- Last bending link of a robot's wrist; holds the hollow tool flange's shaft. 200 a year.
- Datum: crossing of bend axis (y) and flange axis (x), mm.
- Hung from one side, at −y: bearing 50 × 80 × 13 from y −61 to −74, then a ring gear on the bearing's end. A 60 mm seal track sleeve, 8.5 long and 50 in bore, sits inboard.
- A cross shaft on the bend axis runs in two 15 × 32 × 9 bearings, y −44 to −53 and −64.5 to −73.5.
- Flange bearing 60 × 90 × 13, x 63 to 76, held by a cap with a 90 × 2 pilot. Rear seal 56 × 68 × 6 at x −34. Bevel wheel 77.5 across between.
- The carrying arm's face is at y −54 within 46 mm of the bend axis, −60 farther out.
- Peaks: 100 N m bend, 110 N m flange, and 155 N m from the roll axis behind, which acts square to the bend axis.
- Oil inside; spatter, IP67.

This piece hangs at the far end of the arm, where each kilogram costs torque at every joint, so it is aluminium A356. A sand casting gives the barrel and its side trunnion in one piece, with the gear room cored, and the seats are then machined.

One-sided support puts everything through the trunnion: 50 mm outside, bored 32 mm for the cross shaft's bearings. Its modulus is about 10,200 mm³, so the roll axis's 155 N m bends it at 15 MPa, and the bend drive's 100 N m twists it at 5 MPa.

The trunnion ends at y −73.7, 0.3 mm short of the bearing. The ring gear therefore clamps the bearing ring and not the casting. The front rim stands at x 77.7 for the same reason under the cap.

The barrel is 104 mm across beside the arm and grows to 116 mm between x 50 and x 60. That leaves 2 mm before each of the arm's two faces, and at the edge between them, 46 mm from the bend axis. Growth between x 44 and x 54 would leave only about 0.5 mm at that edge. A sand casting can be out by more, and would rub. An 84 mm bore clears the bevel wheel. Three dowels and six M4 screws hold the ring gear.

The bend axis's zero gauge hole is at x 65 on the −y side, past the arm's nose, which ends 60 mm from the bend axis. At x 42 the arm's face would cover it, 2 mm away, and no pin would go in. Its fellow is in the nose, at y −68, so on the +y side the barrel would stand between the two pins. The hole starts at y −58 and is only 3 mm deep, which leaves 1.6 mm of metal between its drill point and a cap screw's hole. A pin 10 mm long then ends 1 mm short of its fellow, and a straight edge lies on both.

CAD program (build123d, mm):

```python
"""Wrist body."""

import math
from functools import cache
from typing import NamedTuple
from build123d import *

PITCH = {3: 0.5, 4: 0.7, 5: 0.8, 6: 1, 8: 1.25, 10: 1.5, 12: 1.75, 16: 2}
LEAD_IN = 0.5
PROUD = 0.3  # a clamped bearing ring stands so far out of its seat
STOCK = 3  # on the machined faces of castings
AXES = {"X": (Vector(1, 0, 0), Vector(0, 1, 0), Vector(0, 0, 1)), "Y": (Vector(0, 1, 0), Vector(1, 0, 0), Vector(0, 0, 1)), "Z": (Vector(0, 0, 1), Vector(1, 0, 0), Vector(0, 1, 0))}
CENTRE = (0, 0)


def polar(radius, angle, at=CENTRE):
    return at[0] + radius * math.cos(math.radians(angle)), at[1] + radius * math.sin(math.radians(angle))


def ring(circle, count, start=0, at=CENTRE):
    return [polar(circle / 2, start + 360 * k / count, at) for k in range(count)]


def both(size, about=0):
    return about - size, about + size


def oblong(us, vs, radius):
    """The corners (u, v, radius) of a rounded rectangle."""
    return [(us[0], vs[0], radius), (us[1], vs[0], radius), (us[1], vs[1], radius), (us[0], vs[1], radius)]


def neighbours(items):
    return zip(items[-1:] + items[:-1], items, items[1:] + items[:1])


def anticlockwise(corners):
    return corners if sum(a[0] * b[1] - a[1] * b[0] for a, b, _ in neighbours(corners)) > 0 else corners[::-1]


def bends(corners):
    """For each corner: its point, its radius, the ways in and out, and the angle that it turns to the left."""
    for a, b, c in neighbours(corners):
        into, out = Vector(b[0] - a[0], b[1] - a[1]).normalized(), Vector(c[0] - b[0], c[1] - b[1]).normalized()
        yield Vector(b[0], b[1]), b[2], into, out, math.atan2(into.cross(out).Z, into.dot(out))


def arcs(corners):
    """Start, middle, end and centre of each corner's arc, and its turn."""
    for point, radius, into, out, turn in bends(corners):
        leg = radius * math.tan(abs(turn) / 2)
        centre = point - into * leg + Vector(-into.Y, into.X) * math.copysign(radius, turn)
        middle = centre + (point - centre).normalized() * radius if radius else point
        yield point - into * leg, middle, point + out * leg, centre, turn


def sketch(corners, plane=Plane.XY):
    rounds, edges = list(arcs(corners)), []
    for (start, middle, end, _, _), following in zip(rounds, rounds[1:] + rounds[:1]):
        if (end - start).length > 1e-6:
            edges.append(Edge.make_three_point_arc(start, middle, end))
        if (following[0] - end).length > 1e-6:
            edges.append(Edge.make_line(end, following[0]))
    return plane.location * Face(Wire(edges))


def half_section(points, plane=Plane.XY):
    """A section to revolve about the plane's normal, from (diameter, height) or (diameter, height, radius)."""
    return sketch([(p[0] / 2, p[1], p[2] if len(p) > 2 else 0) for p in points], Plane(plane.origin, plane.x_dir, -plane.y_dir))


class Side(NamedTuple):
    """A face that looks along an axis. Places on it are the other two coordinates, in the order x, y, z."""

    normal: str
    level: float
    frame: Location = Location()

    def point(self, at=CENTRE, depth=0):
        n, u, v = AXES[self.normal[1]]
        return (self.frame * Pos(n * self.below(depth).level + u * at[0] + v * at[1])).position

    def plane(self, at=CENTRE, depth=0):
        origin = self.point(at, depth)
        return Plane(origin, self.point((at[0] + 1, at[1]), depth) - origin, self.point(at, depth - 1) - origin)

    def place(self, at=CENTRE, depth=0):
        return self.plane(at, depth).location

    def below(self, depth):
        return self._replace(level=self.level - depth * int(self.normal[0] + "1"))

    def flipped(self):
        return self._replace(normal={"+": "-", "-": "+"}[self.normal[0]] + self.normal[1])

    def sketch(self, corners, depth=0):
        plane = self.plane(depth=depth)
        return sketch(anticlockwise([(*tuple(plane.to_local_coords(self.point(c, depth)))[:2], c[2]) for c in corners]), plane)


class Holes(NamedTuple):
    """Like holes. A pitch makes them tapped; sink is a counterbore (diameter, depth), cone a countersink, above the stock over the face, spare the drilling past a reamer's end."""

    name: str
    side: Side
    points: list
    d: float
    depth: float
    pitch: float = 0
    through: bool = False
    sink: tuple = ()
    cone: float = 0
    reamed: bool = False
    above: float = 0
    spare: float = 2

    @property
    def drilled(self):
        return self.depth + (0 if self.through else 3 * self.pitch + self.spare * self.reamed)

    def cut(self):
        d, core = self.d, self.d - self.pitch - 0.2 * self.reamed
        point = 0.18 * core * (core <= 25)  # larger drills are flat-bottomed
        if self.sink:
            wall = [(self.sink[0], self.above), (self.sink[0], -self.sink[1]), (d, -self.sink[1])]
        elif self.cone:
            wall = [(self.cone, 0), (d, (d - self.cone) / 2)]
        else:
            wall = [(d, self.above)]
        wall.append((d, -self.depth))
        if self.through:
            wall.append((0, -self.depth))
        else:
            wall += [(core, -self.depth), (core, -self.drilled)] * (core < d) + [(0, -self.drilled - point)]
        drill = Solid.revolve(half_section([(0, wall[0][1]), *dict.fromkeys(wall)]), 360, Axis.Z)
        add([self.side.place(at) * drill for at in self.points], mode=Mode.SUBTRACT)


def tapped(name, side, points, d, depth, pitch=0, **more):
    return Holes(name, side, points, d, depth, pitch or PITCH[d], **more)


def zero_hole(side, at, depth=6):
    """At an axis's zero, gauge pins in this hole and in its fellow on the next link lie in one plane with the axis."""
    return Holes("pin hole of the zero gauge", side, [at], 4, depth, reamed=True, above=1, spare=0)


class Seat(NamedTuple):
    """A stepped bore: (diameter, depth) from the widest on. Diameters in fits are H7 and have a lead-in; cored is the hole that is there before, in all steps or in each."""

    name: str
    side: Side
    at: tuple
    steps: list
    fits: tuple = ()
    above: float = 0
    cored: float = 0

    def cut(self):
        wall, top = [], self.above
        for d, depth in self.steps:
            wall += [(d + 2 * LEAD_IN, top), (d, top - LEAD_IN)] if d in self.fits else [(d, top)]
            wall.append((d, top := -depth))
        plane = self.side.plane(self.at)
        revolve(half_section([(0, self.above), *wall, (0, top)], plane), Axis(plane.origin, plane.z_dir), mode=Mode.SUBTRACT)


class Spigot(NamedTuple):
    """A stepped pin, (diameter, depth) from its end on, that is left when all round it is cut away as far as outside."""

    name: str
    side: Side
    at: tuple
    steps: list
    outside: float

    def cut(self):
        wall, top = [], 0
        for d, depth in self.steps:
            wall += [(d - 2 * LEAD_IN, top), (d, top - LEAD_IN), (d, top := -depth)]
        plane = self.side.plane(self.at)
        revolve(half_section([(self.outside, 0), *wall, (self.outside, top)], plane), Axis(plane.origin, plane.z_dir), mode=Mode.SUBTRACT)


class Flat(NamedTuple):
    """A face from which the stock is milled, between us and between vs."""

    name: str
    side: Side
    us: tuple
    vs: tuple
    above: float = STOCK + 2

    def cut(self):
        extrude(self.side.sketch(oblong(self.us, self.vs, 0)), self.above, self.side.plane().z_dir, mode=Mode.SUBTRACT)


def machine(*features):
    for feature in features:
        feature.cut()


def spin(points, plane=Plane.XY, mode=Mode.ADD):
    revolve(half_section(points, plane), Axis(plane.origin, plane.z_dir), mode=mode)


BALL_BEARINGS = {"7002": (15, 32, 9), "6901": (12, 24, 6), "6816": (80, 100, 10)}  # bore, outside, width; the first is an angular contact bearing, mounted in an opposed pair
TAPER_ROLLER_BEARING_BORE = 15  # bore
SHANK = TAPER_ROLLER_BEARING_BORE
SHIM = (SHANK, 21, 0.5)


class Crossed(NamedTuple):
    """The sizes of a crossed roller bearing: its rings, and the circle and diameter of its rollers."""

    bore: float
    outside: float
    width: float
    circle: float
    roller: float


def casting(outside, room, cuts, *more):
    """A casting or moulding: its outside less its core, then the machining of each set-up."""
    with BuildPart() as made:
        add(outside)
        if room:
            add(room, mode=Mode.SUBTRACT)
        machine(*(cut for setup in cuts.values() for cut in setup), *more)
    return made.part


J5_BEARING, J6_BEARING = Crossed(50, 80, 13, 64.3, 4.9), Crossed(60, 90, 13, 74.7, 4.9)
J5_BEARING_START = -61
J5_FACE = Side("-Y", J5_BEARING_START - J5_BEARING.width)  # of the bearing's rings
J5_FLOOR = J5_FACE.below(PROUD)
J5_GEAR_CIRCLE, J5_PIN = 41, (4, 12)
J5_GEAR_SCREWS, J5_GEAR_DOWELS = ring(J5_GEAR_CIRCLE, 6), ring(J5_GEAR_CIRCLE, 3, 30)
SLEEVE_LONG = 8.5
J6_FRONT, J6_BACK, J6_CAP_PILOT = Side("+X", 76), Side("-X", -34), 2
J6_RIM = J6_FRONT.below(PROUD - J6_CAP_PILOT)
J6_CAP_SCREWS, J6_TUBE = 103, 56
J6_REAR_SEAL = (J6_TUBE, 68, 6)
J6_SHOULDER = J6_FRONT.level - J6_BEARING.width
CROSS_BEARINGS = (44, -J5_FACE.level - SHIM[2] - BALL_BEARINGS["7002"][2])  # where each begins, from the J6 axis
CROSS_SEAT = BALL_BEARINGS["7002"][1] + 0.04  # for retaining compound
WRIST_BARREL = [(0, J6_BACK.level - STOCK - 2), (96, J6_BACK.level - STOCK + 1, 8), (104, -16, 20), (104, 50, 10), (116, 60, 6), (116, J6_RIM.level + 5), (0, J6_RIM.level + 5)]  # it grows only past the edge of the arm's inner face
WRIST_BODY_ZEROS = [zero_hole(Side("-Y", -58), (65, 0), 3), zero_hole(Side("+Z", 58), (66, 0))]  # the first lies past the arm's nose, and shallow over a cap screw's hole
WRIST_BODY_CUTS = {
    "front": [
        Flat("cap face", J6_RIM, both(60), both(60), 6),
        Seat("bearing seat and gear room", J6_RIM, CENTRE, [(J6_BEARING.outside, J6_RIM.level - J6_SHOULDER), (84, 70)], (J6_BEARING.outside,), cored=76),
        tapped("J6 cap", J6_RIM, ring(J6_CAP_SCREWS, 6), 4, 9),
    ],
    "back": [
        Flat("rear face", J6_BACK, both(55), both(55), 6),
        Seat("seal seat", J6_BACK, CENTRE, [(J6_REAR_SEAL[1], J6_REAR_SEAL[2]), (J6_TUBE + 3, 20)], (J6_REAR_SEAL[1],), cored=52),
    ],
    "trunnion": [
        Flat("trunnion's end", J5_FLOOR, both(36), both(36), 6),
        Spigot("trunnion", J5_FLOOR, CENTRE, [(J5_BEARING.bore, J5_BEARING.width - PROUD + SLEEVE_LONG)], 80),
        Seat("seat of the cross shaft's bearings", J5_FLOOR, CENTRE, [(CROSS_SEAT, -J5_FLOOR.level - CROSS_BEARINGS[0]), (29.5, 48)], (CROSS_SEAT,)),
        tapped("J5 ring gear", J5_FLOOR, J5_GEAR_SCREWS, 4, 9),
        Holes("dowels of the J5 ring gear", J5_FLOOR, J5_GEAR_DOWELS, J5_PIN[0], J5_PIN[1] / 2, reamed=True),
    ],
}


@cache
def wrist_body_outside():
    """The wrist body as cast, parted through both axes."""
    with BuildPart() as cast:
        spin(WRIST_BARREL, Side("+X", 0).plane())
        ridge = J6_RIM.level + STOCK + 1
        extrude(Side("+Y", 0).sketch([(-60, -70, 0), (ridge - 2, -70, 0), (ridge, 0, 0), (ridge - 2, 70, 0), (-60, 70, 0)]), 70, both=True, mode=Mode.INTERSECT)
        spin([(0, -20), (65, -20), (65, J5_FLOOR.level - 2), (0, J5_FLOOR.level - STOCK - 2)], Side("+Y", 0).plane())
    return cast.part


@cache
def wrist_body_room():
    with BuildPart() as core:
        spin([(0, -68), (52, -64), (52, -18), (76, -18, 5), (76, 105), (0, 110)], Side("+X", 0).plane())
    return core.part


result = casting(wrist_body_outside(), wrist_body_room(), WRIST_BODY_CUTS, *WRIST_BODY_ZEROS)
```
